Design the piece that ties one side of a robot's camera mast to its deck; a mast has two. The datum is the corner where the mast's side wall (x = 0) meets the deck (z = 0), at the middle of the mast's depth (y = 0). Sizes in mm.

- Mast wall: 38.1 deep with corners rounded to 4, so flat over the middle 30.1, with 4.5 holes at y ±11, z 15 and 38.
- Deck: 4.5 holes at x 11 and 31, y ±11.
- All eight places take M4 screws with 7.6 heads, driven from outside the mast and from above the deck.
- A sideways knock on the mast pulls one foot up with 85 N; a knock from the front puts 3.5 N m on each.
- It must come apart with hand tools.
- Indoors. Yearly need: 20.

Two flat faces at a right angle call for an angle section. Sawn 6063-T6 angle needs no bending or welding, only a drilling jig, and its faces are already square.

The upright leg is 47.6 mm high and the flat leg 38.1 mm long, enough to surround both hole patterns. The piece is 38 mm long, as deep as the mast, so it uses the wall's whole 30.1 mm flat as its seat; each end reaches 4 mm over a rounded corner. Eight 4.5 mm holes match the neighbours and leave play for lining up.

A thickness of 3.175 mm is ample for the upward pull. This bends the flat leg between its root and the first bolts, 7.8 mm away: 85 × 7.8 = 663 N mm on a section of 64 mm³, or 10 MPa. That is far below the alloy's yield. Against a knock from the front, bolt rows 22 mm apart hold 3,500 / 22 = 159 N a row, 80 N a bolt.

The part in CadQuery (millimetres):

```python
"""Mast foot."""

import cadquery as cq

SIDES = (1, -1)  # the two signs of y, along the mast's depth
CLEAR = {2: 2.4, 2.5: 2.9, 3: 3.4, 4: 4.5, 5: 5.5, 6: 6.6}  # ISO 273 medium
FOOT_H, FOOT_REACH, FOOT_L, FOOT_T = 47.625, 38.1, 38, 3.175
FOOT_ROWS = (15, 38)
FOOT_WALL_HOLES = [(s * 11, z) for z in FOOT_ROWS for s in SIDES]
FOOT_DECK_HOLES = [(x, s * 11) for x in (11, 31) for s in SIDES]


foot = (
    cq.Workplane("XZ")
    .polyline([(0, 0), (FOOT_REACH, 0), (FOOT_REACH, FOOT_T), (FOOT_T, FOOT_T), (FOOT_T, FOOT_H), (0, FOOT_H)])
    .close()
    .extrude(FOOT_L / 2, both=True)
    .copyWorkplane(cq.Workplane("XY", origin=(0, 0, FOOT_T)))
    .pushPoints(FOOT_DECK_HOLES)
    .hole(CLEAR[4], FOOT_T)
    .copyWorkplane(cq.Workplane("YZ", origin=(FOOT_T, 0, 0)))
    .pushPoints(FOOT_WALL_HOLES)
    .hole(CLEAR[4], FOOT_T)
)

result = foot
```
